Cameras and scanners of up to 5 kg hang under our drone, and this is the piece they bolt to. Datum: its centre, x to the right, y to the rear.

Above it are four clamp toes with M3 threads, at x = ±42 and y = ±64.5 mm, all with their lower faces in one plane. Payloads come from below with four M4 screws on a 50 mm square. Their tops are flat and often larger than the square, so nothing may stand proud underneath. Users change payloads with one hand, so the threads have to be on our side.

A hard landing is 14 g, which makes about 700 N of a full payload. It mustn't stay bent or add springiness, since gimbals bring their own dampers. It is out in the weather. 200 a year.

Everything here lies in one plane, so it is a flat plate: 3 mm 6061-T6, laser cut, then countersunk and anodised. It measures 100 x 144 mm, enough to leave metal outside the toe screws.

Those screws go up from below into the toes, with heads sunk flush, so the underside stays flat for any payload. The M4 threads are clinch nuts pressed in from above, in 5.4 mm holes on the 50 mm square.

For bending I take it as a beam between the toes. 350 N at each pair of payload screws, 39.5 mm inside the toes, gives about 14 N m across the middle. A 36 mm hole there leaves 64 mm of width, or 96 mm³, so the stress is about 145 MPa, against a yield of 240 or more. Two windows of 44 x 22 mm save mass further out, where the moment has already fallen.

CAD program (CadQuery, mm):

```python
"""Payload plate."""

import cadquery as cq

CLEAR = {3: 3.4, 4: 4.5}  # clearance holes
RAIL_Y = 77.5
CLAMP_X = 42
TOE_REACH = 13
TOE_SINK = 6.8
PAYLOAD_PLATE, PAYLOAD_HOLES, CLINCH_NUT = (100, 144, 3), 50, (5.4, 0.9, 7.9, 2)  # four M4 on a 50 square; the nuts' shank and body


def both_sides(x, y):
    return [(x * a, y * b) for a in (-1, 1) for b in (-1, 1)]


PLATE_FEET = both_sides(CLAMP_X, RAIL_Y - TOE_REACH)
PAYLOAD_NUTS = both_sides(PAYLOAD_HOLES / 2, PAYLOAD_HOLES / 2)

window = cq.Workplane("XY").rect(44, 22).extrude(PAYLOAD_PLATE[2]).edges("|Z").fillet(8)

plate = (
    cq.Workplane("XY")
    .rect(*PAYLOAD_PLATE[:2])
    .extrude(PAYLOAD_PLATE[2])
    .edges("|Z")
    .fillet(8)
    .cut(window.translate((0, 49, 0)))
    .cut(window.translate((0, -49, 0)))
    .faces(">Z")
    .workplane(origin=(0, 0, 0))
    .hole(2 * 18)
    .faces(">Z")
    .workplane(origin=(0, 0, 0))
    .pushPoints(PAYLOAD_NUTS)
    .hole(CLINCH_NUT[0])
    .faces("<Z")
    .workplane(origin=(0, 0, 0))
    .pushPoints(PLATE_FEET)
    .cskHole(CLEAR[3], TOE_SINK, 90)
)

result = plate
```
